Two small wheels let an owner tip a litter box back and roll it across a room. Each turns on a fixed 5 mm steel pin, 28 mm above the floor, in a fork that is 28.8 mm wide inside at the pin. The fork's roof is 27.5 mm above the pin.

While the box stands on its feet the wheels must hang at least 4 mm clear of the floor, so that they take no weight from its scales. When tipped, the box weighs up to 200 N with litter and waste, shared by both wheels. Use is a few metres at a time, on tiles, wood or carpet, with litter dust about and no grease. Quantity: 60,000 a year.

With the pin at 28 mm and 4 mm to keep free, the radius can't exceed 24. I take 22.5, a 45 mm wheel that hangs 5.5 mm off the floor.

The load is 100 N a wheel. The bore bears mostly in its middle; over 6 mm of a 5 mm pin that is 100 / (5 x 6) = 3.3 MPa, so plain PP runs on steel without a bush for a few metres at a time. A hub 27.6 mm long keeps the wheel in the middle of its fork, with about 0.6 mm at each side.

The tread is 18 mm wide and crowned by 3 mm, so the wheel can be steered without scrubbing on an edge. The crown is also the natural parting line for an injection mould with two plain halves. A 3 mm web in the middle, with 1.8 mm ribs on both faces, joins rim and hub. The bore is 5.2 mm in the middle and widens toward both ends, so each half's core pin draws out.

CAD program (FreeCAD, mm):

```python
"""Wheel."""

import math
import FreeCAD as App
import Part
from FreeCAD import Vector

DRAFT = 0.6  # degrees on hidden walls, ribs and bosses
SIDES = (-1, 1)

WHEEL_D = 45
WHEEL_W = 18
AXLE_D = 5
ARCH_W = 38


def oblong(width, depth, z):
    """A rectangle, as a wire."""
    x, y = width / 2, depth / 2
    return Part.makePolygon([Vector(x, y, z), Vector(-x, y, z), Vector(-x, -y, z), Vector(x, -y, z), Vector(x, y, z)])


def pad(width, depth, z0, z1):
    """A rib, pad or pocket: full size at z0, narrowing toward z1."""
    lean = abs(z1 - z0) * math.tan(math.radians(DRAFT))
    return Part.makeLoft([oblong(width, depth, z0), oblong(width - 2 * lean, depth - 2 * lean, z1)], True, True)


r, half, hub = WHEEL_D / 2, WHEEL_W / 2, ARCH_W / 2 - 5.2

tread = Part.Arc(Vector(r - 3, 0, half), Vector(r, 0, 0), Vector(r - 3, 0, -half)).toShape()
dish = [(r - 4.2, half), (r - 4.3, 1.5), (5.4, 1.5), (5, hub), (AXLE_D / 2 + 0.6, hub), (AXLE_D / 2 + 0.24, hub - 0.4)]
points = [(r - 3, half), *dish, (AXLE_D / 2 + 0.1, 0), *[(u, -v) for u, v in dish[::-1]], (r - 3, -half)]
outline = Part.makePolygon([Vector(u, 0, v) for u, v in points])
profile = Part.Face(Part.Wire([tread] + outline.Edges))
wheel = profile.revolve(Vector(0, 0, 0), Vector(0, 0, 1), 360)

core = Part.makeCylinder(4, WHEEL_W, Vector(0, 0, -half))
ribs = []
for way in SIDES:
    rib = pad(2 * r - 6, 1.8, 0, way * (half - 2)).cut(core)
    for angle in (0, 120, 240):
        ribs.append(rib.rotated(Vector(0, 0, 0), Vector(0, 0, 1), angle))

result = wheel.multiFuse(ribs).removeSplitter()
Part.show(result)
```
